Left half of the housing for a toy rover's lifting gear, 50,000 a year; x runs outward from the seam, and (y, z) are mm rearward and up from the floor under the tilt axle. Inside lie half a motor along y (59.5 to 84.5, axis at z 54.25, 20.1 wide, 15.1 high), two 2 mm shafts at (50, 66) and (59.6, 70.3) ending at x 13.8, a 23 mm gear round (36, 66) whose 6.5 mm hub ends at x 12.7, a board 24 wide and 1.6 thick on z 70.4, y 68.5 to 84, and a 2.4 mm bar end at (45.5, 95). The right half brings 2.4 mm dowels at (34.6, 85.4) and (84, 74.9) and bosses for screws at (38, 48.8), (50, 83.5) and (92, 60.3), while outside a crank with a 6.4 mm journal at (36, 66) must stop after 135°, against 0.3 N m, by its two ribs 175° apart. The screw at (38, 48.8) also holds the chassis's lug, 2.4 mm thick and centred on the seam, over which the head slides 4.6 mm rearward in assembly. From the board a plug 15 mm wide and 5 mm thick rises through the top at y 72, and three plugs, together 15.2 mm wide and 2.5 mm thick, leave rearward at z 69.1; the motor's leads leave at (95.5, 52.2).

Everything inside is loaded sideways and trapped by this half, so it is an ABS moulding parted at the seam. Its ribs, shaft bosses and board slot all stand along the pull. Walls are 1.4 mm. The eye's seat, 0.2 mm deep in the back of the visor, is open along the pull too: it runs out to the seam, from x 0 to 9 mm. If it began 2.4 mm from the seam, the core would catch behind that strip and tear it. The right half's designer is asked for the same seat, from the seam to 9 mm, so that its core comes free too and the two seats meet without a 0.2 mm step.

The barrel round the large gear has a 14.5 mm radius. One 6.65 mm bore serves both the gear's hub, from inside, and the crank's journal, from outside, so the two run in line.

The crank's ribs leave 175° free. A block 40° wide on the outer face therefore gives the 135° of swing. It stands 2.2 mm high between radii of 3.8 and 5.75 mm. If this side took the whole 0.3 N m, that would be 63 N on 6.5 mm², about 10 MPa in shear.

Screws enter from this side through 5.4 mm wells and pull on a 1.6 mm floor. Their bosses are tied to the nearest wall. The dowels are 7 mm long and their holes have lead-ins, so the halves line up before the shafts enter.

CAD program (build123d, mm):

```python
"""Left head shell, drawn lying on its seam: the program's x, y and z are the rover's y (rearward), z (up) and x (outward)."""

import functools
import math
from build123d import *

WALL = 1.4
RIB = 1.1
DRAFT = 1
FINE_DRAFT = 0.6  # ribs, posts and bores
PLAY = 0.25  # on the diameter of a running fit
LEAD_IN = 0.3
CLEAR = 2.9
WELL = 5.4
WELL_FLOOR = 1.6
DOWEL = 2.4  # moulded pins of the right half that line up the two halves
PLINTH_TOP = 45
MODULE = 0.5
PINION_TEETH = 12
WHEEL_TEETH = 30
WORM_WHEEL_TEETH = 34
SAFETY_TEETH = 44
GEAR_LONG = 5.8
LONG_GEAR = 7.4
SHAFT = 2
SHAFT_LONG = 24
STAGE = MODULE * (PINION_TEETH + WHEEL_TEETH) / 2
MOTOR_D = 20.1
MOTOR_FLATS = 15.1
MOTOR_LONG = 25
MOTOR_BOSS = 6.1
WORM_R = 3.25
SLEEVE = 6.5


def polar(centre, radius, angle):
    return centre[0] + radius * math.cos(math.radians(angle)), centre[1] + radius * math.sin(math.radians(angle))


SHOULDER, BARREL_R = (36, 66), 14.5
HEAD_HALF, PANEL_HALF, FACE_HALF, LUG_INNER = 14.8, 17.5, 13, 12
HEAD_TAIL = [(89, PLINTH_TOP), (89, 42), (94, 42), (98, 64), (92, 64.5)]
HEAD_SIDE = [(31, PLINTH_TOP), *HEAD_TAIL, (88.5, 77), (59, 80.5), (48.5, 99), (43.5, 99), (41.8, 96), (41.8, 76), (31, 60)]
HEAD_PANEL = [(31, PLINTH_TOP), *HEAD_TAIL, (90.6, 69.5), (62, 69.5), (53.5, 52.5), (31, 52.5)]
FACE_Y, FACE_TOP, BROW_TOP = 28.5, 89.5, 91
VISOR_HALF, VISOR_Z, VISOR_DEEP = 9.6, (79.3, 88.3), 1.2
EYE_X, EYE_Z = (-0.1, 9), (80, 87.7)  # the seat is cut on past the seam, so that the core draws out of it
BAR_AT = (45.5, 95)
BAR_PIN = 2.4
HEAD_SCREWS = [(38, 48.8), (50, 83.5), (92, 60.3)]
TAIL_CORNER = (-1.2, 5, 0, 3.6)  # from the rear screw: its boss is joined fully to the corner of the tail
HEAD_LUG = 2.4
HEAD_SLIDE = 4.6
HEAD_DOWELS, HEAD_DOWEL_LONG = [(34.6, 85.4), (84, 74.9)], 7
HUB_BEARING_X, JOURNAL_X = 11, HEAD_HALF - WALL - 0.6  # the clutch hub runs in the shells between these, the cranks beyond
HEAD_SEATS = (HEAD_LUG / 2, 0, 0)
LIFT_1 = (SHOULDER[0] + MODULE * (PINION_TEETH + SAFETY_TEETH) / 2, SHOULDER[1])
LIFT_2 = polar(LIFT_1, STAGE, 24)
LIFT_MOTOR = (59.5, LIFT_1[1] - MODULE * WORM_WHEEL_TEETH / 2 - WORM_R)
LIFT_GEAR_X = 1.5
LONG_GEAR_X = 3.8
LIFT_SHAFT_X = -10.2
BOARD = 1.6
PIN_PITCH = 2.54
HEAD_BOARD, HEAD_BOARD_Z = (24, 68.5, 84), 70.4  # width, front and rear edge
CABLE_PLUG_Y = 72
LEAD_NOTCH = (95.5, 52.2)
PLUG_KEY = 0.8
CABLE_PLUG_ENDS = 2.4
CRANK_ANGLE = 130
CRANK_SWING = 135
CRANK_JOURNAL = 6.4
STOP_R, STOP_ARC, STOP_HIGH = (3.8, 5.75), 40, 2.2  # a block on the head ends the swing between two ribs of the crank


def disc(d, *centres):
    with BuildSketch() as sketch:
        with Locations(*(centres or [(0, 0)])):
            Circle(d / 2)
    return sketch.sketch


def outline(*points, r=0):
    turns_left = sum(a[0] * b[1] - b[0] * a[1] for a, b in zip(points, points[1:] + points[:1])) > 0
    with BuildSketch() as sketch:
        Polygon(*(points if turns_left else points[::-1]), align=None)
        if r:
            fillet(sketch.vertices(), r)
    return sketch.sketch


def slab(x0, x1, y0, y1, r=0):
    return outline((x0, y0), (x1, y0), (x1, y1), (x0, y1), r=r)


def grown(shape, by):
    if not by:
        return shape
    with BuildSketch() as sketch:
        add(shape)
        offset(amount=by, kind=Kind.INTERSECTION)
    return sketch.sketch


def sector(inner, outer, start, end):
    with BuildSketch() as sketch:
        with BuildLine():
            near, far = (CenterArc((0, 0), r, start, end - start) for r in (inner, outer))
            Line(near @ 0, far @ 0)
            Line(near @ 1, far @ 1)
        make_face()
    return sketch.sketch


def prism(sketch, start, end, draft=DRAFT, level=None):
    """The sketch drawn out from height start to end. It has its own size at level, and narrows toward end by the draft."""
    neutral = Plane((0, 0, start if level is None else level), z_dir=(0, 0, end - start))
    solids = [Solid.extrude(Pos(0, 0, start) * face, (0, 0, end - start)) for face in sketch.faces()]
    if draft:
        solids = [s.draft([f for f in s.faces() if abs(f.normal_at().Z) < 0.5], neutral, draft) for s in solids]
    return Part(solids)


def pad(*how, **more):
    add(prism(*how, **more))


def pocket(*how, **more):
    add(prism(*how, **more), mode=Mode.SUBTRACT)


def turned(*profile, at=(0, 0)):
    """A round body from its (radius, height) profile."""
    return Pos(*at) * Solid.revolve(Plane.XZ.location * outline(*profile).face(), 360, Axis.Z)


def bore(d, mouth, end, *centres):
    """Round holes with a lead-in at their mouths."""
    tip = math.copysign(LEAD_IN, end - mouth)
    add([turned((0, mouth), (d / 2 + LEAD_IN, mouth), (d / 2, mouth + tip), (d / 2, end), (0, end), at=c) for c in centres or [(0, 0)]], mode=Mode.SUBTRACT)


def dowel_holes(mouth, end, *centres):
    """Holes with a lead-in, drafted like their dowels."""
    pocket(disc(DOWEL + 0.1, *centres), mouth, end, FINE_DRAFT)
    pocket(disc(DOWEL + 0.1 + 2 * LEAD_IN, *centres), mouth, mouth + math.copysign(LEAD_IN, end - mouth), 45)


def rounded_block(sketch, start, end, r, level=None):
    with BuildPart() as block:
        pad(sketch, start, end, level=level)
        fillet(block.edges().group_by(Axis.Z)[-1 if end > start else 0], r)
    return block.part


def motor_room():
    """The cradle for a size 130 can, as the motor stands; its flats lean for draft."""
    r, flat = MOTOR_D / 2 + 0.05, MOTOR_FLATS / 2 + 0.03
    with BuildPart() as room:
        pad(disc(2 * r) & outline((0, flat + 0.1), (-r - 1, flat - 0.06), (-r - 1, 0.06 - flat), (0, -flat - 0.1), (r + 1, 0.06 - flat), (r + 1, flat - 0.06)), -MOTOR_LONG, 0, 0)
        pad(disc(MOTOR_BOSS + 0.1), -MOTOR_LONG - 2, 2, 0)
    return room.part


def lift_motor_at():
    return Plane((0, *LIFT_MOTOR), x_dir=(1, 0, 0), z_dir=(0, -1, 0)).location


def head_body(inset):
    with BuildPart() as body:
        pad(grown(outline(*HEAD_SIDE), -inset), 0, HEAD_HALF - inset)
        add(rounded_block(disc(2 * (BARREL_R - inset), SHOULDER), 0, HEAD_HALF - inset, 1.7 - inset))
        pad(grown(outline(*HEAD_PANEL), -inset), 0, PANEL_HALF - inset)
        with BuildPart(mode=Mode.PRIVATE) as face:
            pad(slab(FACE_Y + inset, 46, 72, FACE_TOP - inset), 0, FACE_HALF - inset)
            crown = face.edges().group_by(Axis.Z)[-1]
            chamfer([crown.sort_by(Axis.X)[0], crown.sort_by(Axis.Y)[-1]], 2.6 - 0.6 * inset)
        add(face.part)
    return body.part


def visor():
    """The recess of both eyes under the brow, drawn on forward. It is open at the seam, so the mould's core forms it."""
    return prism(slab(FACE_Y - 4, FACE_Y + VISOR_DEEP, *VISOR_Z), 0, VISOR_HALF)


@functools.cache
def head_skin():
    with BuildPart() as skin:
        add(head_body(0))
        add(rounded_block(disc(8, BAR_AT) & grown(outline(*HEAD_SIDE), 1), LUG_INNER, PANEL_HALF - 0.3, 0.8))  # boss of the bar
        stop = CRANK_ANGLE - CRANK_SWING / 2 + 180
        pad(Pos(SHOULDER) * sector(*STOP_R, stop - STOP_ARC / 2, stop + STOP_ARC / 2), HEAD_HALF, HEAD_HALF + STOP_HIGH)
        pad(slab(65.3, 81.7, 68.6, 75.6, r=2.4), HEAD_HALF, PANEL_HALF + 0.6)  # strip with three sockets
        pocket(disc(3, (68.4, 72.4), (78.6, 72.4)) + slab(71.6, 75.4, 70.8, 74), PANEL_HALF + 0.6, HEAD_HALF, FINE_DRAFT)
        pocket(outline((57.5, 75.2), (64.4, 75.2), (64.4, 70.4), (61, 70.4), (56.6, 63)), HEAD_HALF, HEAD_HALF - 0.25, 0)
        for k in range(5):  # cooling ribs on the tail
            z = 44.4 + 2.6 * k
            y = HEAD_TAIL[2][0] + (z - HEAD_TAIL[2][1]) * 4 / 22
            pocket(slab(89.6 if k == 0 else 87, 99, z - 0.6, z + 0.6), PANEL_HALF, PANEL_HALF - 0.45, 0)
            pocket(slab(y - 0.75, 99, z - 0.7, z + 0.7), PANEL_HALF, 0, FINE_DRAFT)
    return skin.part


def head_shell(boss, lay_seats, hub):
    """What both halves share: boss is the diameter of the screw bosses, lay_seats the heights at which the shaft bosses end, hub the bore for the clutch hub."""
    y, z = LIFT_MOTOR
    ribs = [slab(y - 0.2 - RIB, y - 0.2, 44, 59.5), slab(63, 63 + RIB, 44, 60.6), slab(78.6, 78.6 + RIB, 44, 64), slab(y + MOTOR_LONG + 0.2, y + MOTOR_LONG + 0.2 + RIB, 44, z - 3.4)]
    ribs += [slab(FACE_Y + 1, FACE_Y + VISOR_DEEP + WALL, VISOR_Z[0] - WALL - 0.3, FACE_TOP)]
    ribs += [Pos(HEAD_SCREWS[2]) * slab(*TAIL_CORNER)]
    ribs += [Pos(c) * (disc(DOWEL + 2.2) + slab(-1.6, 1.6, 0, 4)) for c in HEAD_DOWELS]
    _, front, rear = HEAD_BOARD
    slot = slab(front - 0.1, rear + 0.1, HEAD_BOARD_Z - 0.05, HEAD_BOARD_Z + BOARD + 0.05)
    with BuildPart() as shell:
        add(head_skin())
        room = head_body(WALL) - prism(slab(30, 60, BROW_TOP - WALL, 101), 0, HEAD_HALF, -DRAFT * 2) - [prism(rib, 0, PANEL_HALF, -FINE_DRAFT) for rib in ribs]
        for (y, z), start, tie in zip(HEAD_SCREWS, HEAD_SEATS, (270, 30, 0)):  # each boss is tied to the nearest wall
            room -= prism(Pos(y, z) * Rot(0, 0, tie) * (disc(boss) + slab(0, 6, -1.8, 1.8)), start, PANEL_HALF, -FINE_DRAFT)
        room -= [prism(disc(SHAFT + 2.4, c), start, PANEL_HALF, -FINE_DRAFT) for c, start in zip((LIFT_1, LIFT_2), lay_seats)]
        room -= prism(grown(slot, RIB), HEAD_BOARD[0] / 2 - 1.6, PANEL_HALF, -FINE_DRAFT)
        room -= prism(disc(SLEEVE + 3, SHOULDER), HUB_BEARING_X, PANEL_HALF, -FINE_DRAFT)
        add(room, mode=Mode.SUBTRACT)
        add(visor(), mode=Mode.SUBTRACT)
        add(Plane.XZ.location * prism(Pos(FACE_Y + VISOR_DEEP, 0) * Rot(0, 0, DRAFT) * slab(-1, 0.2, *EYE_X), -EYE_Z[0], -EYE_Z[1], 0), mode=Mode.SUBTRACT)  # seat of the eye
        pocket(slab(30, 60, BROW_TOP - 0.2, 101), 0, LUG_INNER)  # between the lugs
        pocket(slot, 0, HEAD_BOARD[0] / 2 + 0.1, 0)
        pocket(grown(slot, 0.4), HEAD_BOARD[0] / 2 - 1.6, HEAD_BOARD[0] / 2 - 1.2, 45)
        add(Plane.YZ.location.inverse() * lift_motor_at() * motor_room(), mode=Mode.SUBTRACT)
        bore(CRANK_JOURNAL + PLAY, HEAD_HALF, JOURNAL_X, SHOULDER)
        bore(hub, HUB_BEARING_X, JOURNAL_X, SHOULDER)
        pocket(disc(BAR_PIN + 0.1, BAR_AT), LUG_INNER, PANEL_HALF, 0)
        pocket(slab(CABLE_PLUG_Y - 2.8, CABLE_PLUG_Y + 2.8, 76, 81), 0, 2 * PIN_PITCH + CABLE_PLUG_ENDS + 0.4)  # windows for the plugs and leads
        pocket(slab(CABLE_PLUG_Y, CABLE_PLUG_Y + 2.8 + PLUG_KEY, 76, 81), 0, PLUG_KEY + 0.2)
        pocket(slab(88, 93, HEAD_BOARD_Z - PIN_PITCH - 0.5, HEAD_BOARD_Z + PLUG_KEY + 0.4), 0, 3 * PIN_PITCH + 0.4)
        pocket(slab(93, 98, LEAD_NOTCH[1] - 1, LEAD_NOTCH[1] + 1), 0, 2.6)
        pocket(slab(HEAD_SCREWS[0][0] - 3.2, HEAD_SCREWS[0][0] + 3.2 + HEAD_SLIDE, 44, 47), 0, HEAD_LUG / 2 + 0.05, 0)
    return shell.part


lay_seats = [LONG_GEAR_X + LONG_GEAR + 0.2, LIFT_GEAR_X + GEAR_LONG + 0.2]
with BuildPart() as shell:
    add(head_shell(WELL + 2.4, lay_seats, CRANK_JOURNAL + PLAY))
    dowel_holes(0, HEAD_DOWEL_LONG + 2, *HEAD_DOWELS)
    for c, seat in zip(HEAD_SCREWS, HEAD_SEATS):
        pocket(disc(WELL, c), PANEL_HALF, seat + WELL_FLOOR, FINE_DRAFT)
        pocket(disc(CLEAR, c), 0, seat + WELL_FLOOR, 0)
    for c, mouth in zip((LIFT_1, LIFT_2), lay_seats):
        bore(SHAFT + 0.04, mouth, LIFT_SHAFT_X + SHAFT_LONG + 0.1, c)

result = shell.part
```
